A blast wheel's housing has two leaning end walls, and stray shot at about 75 m/s would soon cut through them. Each needs a shield that one fitter can lift out. There are eight wheels a machine, so 320 shields a year.

Measure outward from the upright plane through the wheel's axis, and up from the housing's mounting face. The end wall's inner face runs from 355 mm out at height 15 to 250 mm out at height 500. It is 10 mm plate with two 11 mm holes on its middle line, 130 and 350 mm up the slope.

Flat wear plates on the housing's front and back stand 150 mm apart. They stop 230 mm out, and the shield must close the rest. It must also cover their bolt threads, 210 mm out at height 80. The end wall meets the front, 10 mm outside the wear plate's face, in a bend of 15 mm inside radius. The rotor is 380 mm across, with its axis at height 250. A liner under the housing's lid hangs down to height 463, reaches 246 mm out and shields what lies above.

The shield has to cover three faces: the end wall and a strip of front and back beside it. I make it one channel-shaped investment casting in D2 tool steel, so its corners have no seam. At 320 a year the wax tool pays.

The back is 24 mm thick. Two M10 threads are tapped into it from behind, so no bolt head faces the shot. With the drill's point they go 18 mm deep, which leaves 6 mm of metal in front. Only the wearing side is hardened.

The casting is 148 mm wide, with 1 mm of play at each wear plate. Its 10 mm cheeks reach 146 mm from the back near the foot and 58 mm near the top, between rounded corners. In the leaning housing their edges then stand nearly upright, 200 to 204 mm out. They lap the wear plates by 26 to 30 mm, cover the bolt threads and stay outside the rotor's rim.

Chamfers of 5 mm along the back clear the housing's bend. The piece weighs about 18 kg.

CAD program (build123d, mm):

```python
"""End liner."""

from math import atan2, cos, degrees, dist, radians, sin, tan
from build123d import *

THREAD_SIZES = {6: (1, 5), 8: (1.25, 6.8), 10: (1.5, 8.5), 12: (1.75, 10.2), 14: (2, 12), 16: (2, 14)}  # ISO 261: pitch, tap drill
LINER_T = 10
LINER_PLAY = 1
CASE_HALF = 100
CASE_BACK_T = 20
CASE_FRONT_T = 10
END_LINER_T = 24
CHEEK_T = 10
CASE_ROOM = (CASE_FRONT_T - CASE_HALF, CASE_HALF - CASE_BACK_T)
CASE_MIDDLE = sum(CASE_ROOM) / 2
LINER_CHAMFER = 5
END_LINER_THREAD = 13
END_LINER = (40, 460)
END_LINER_BOLTS = (130, 350)
LINER_HALF = CASE_ROOM[1] - CASE_MIDDLE - LINER_T - LINER_PLAY
CUT = Mode.SUBTRACT
WAYS = {"X": (1, 0, 0), "Y": (0, 1, 0), "Z": (0, 0, 1)}
SIDES = (-1, 1)


def across(axis, at):
    """The sketch plane square to an axis; its coordinates are (y, z), (x, z) or (x, y)."""
    return {"X": Plane.YZ.offset(at), "Y": Plane.XZ.offset(-at), "Z": Plane.XY.offset(at)}[axis]


def radial(r, angle, about=(0, 0)):
    return about[0] + r * cos(radians(angle)), about[1] + r * sin(radians(angle))


def heading(a, b):
    return degrees(atan2(b[1] - a[1], b[0] - a[0]))


def mirrored(half):
    """A symmetric outline from its right half."""
    return [*half, *((-p[0], *p[1:]) for p in half[::-1] if p[0])]


def outline(plane, corners):
    """A sketch through corners (u, v) or (u, v, radius)."""
    ends = []
    for before, p, after in zip([corners[-1], *corners], corners, [*corners[1:], corners[0]]):
        r = p[2] if len(p) > 2 else 0
        turn = (heading(p, after) - heading(before, p) + 180) % 360 - 180
        reach, rise = r * tan(radians(abs(turn) / 2)), r / cos(radians(turn / 2)) - r
        inward = heading(before, p) + turn / 2 + (90 if turn > 0 else -90)
        ends.append((radial(reach, heading(p, before), p), radial(rise, inward, p), radial(reach, heading(p, after), p)))
    with BuildSketch(plane) as sketch:
        with BuildLine():
            for (a, middle, b), following in zip(ends, [*ends[1:], ends[0]]):
                if dist(a, b) > 1e-6:
                    ThreePointArc(a, middle, b)
                if dist(b, following[0]) > 1e-6:
                    Line(b, following[0])
        make_face()
    return sketch.sketch


def prism(axis, corners, a, b, mode=Mode.ADD):
    extrude(outline(across(axis, a), corners), amount=b - a, dir=WAYS[axis], mode=mode)


def patterned(axis, outlines, a, b, mode=Mode.ADD):
    """Several like outlines in one extrusion."""
    extrude([outline(across(axis, a), corners).face() for corners in outlines], amount=b - a, dir=WAYS[axis], mode=mode)


def blind_thread(at, into, size, depth, fine=None):
    """A tapped hole, with the room that its drill leaves beyond the thread."""
    pitch, core = (fine, round(size - fine, 1)) if fine else THREAD_SIZES[size]
    floor, plane = depth + 1.5 * pitch, Plane(at, z_dir=into)
    half = [(0, 0), (size / 2, 0), (size / 2, depth), (core / 2, depth), (core / 2, floor), (0, floor + 0.3 * core)]
    revolve(outline(Plane(at, plane.x_dir, -plane.y_dir), half), Axis(at, into), mode=CUT)


def end_liner_casting():
    """Its back lies on y = 0, the end wall's inner face, with y toward the rotor; z runs up the wall's slope from its foot at height 15.

    Two cheeks shield the housing's front and back beside the stream."""
    (low, high), inner = END_LINER, LINER_HALF - CHEEK_T
    prism("X", [(0, 8), (END_LINER_T, 8), (150, low, 20), (55, high, 20), (0, high)], -LINER_HALF, LINER_HALF)
    prism("Z", mirrored([(inner, END_LINER_T, 6), (inner, 160)]), 0, high, CUT)
    patterned("Z", [[(s * LINER_HALF, 0), (s * LINER_HALF, LINER_CHAMFER), (s * (LINER_HALF - LINER_CHAMFER), 0)] for s in SIDES], 0, high, CUT)


with BuildPart() as part:
    end_liner_casting()
    for z in END_LINER_BOLTS:
        blind_thread((0, 0, z), (0, 1, 0), 10, END_LINER_THREAD)

result = part.part
```
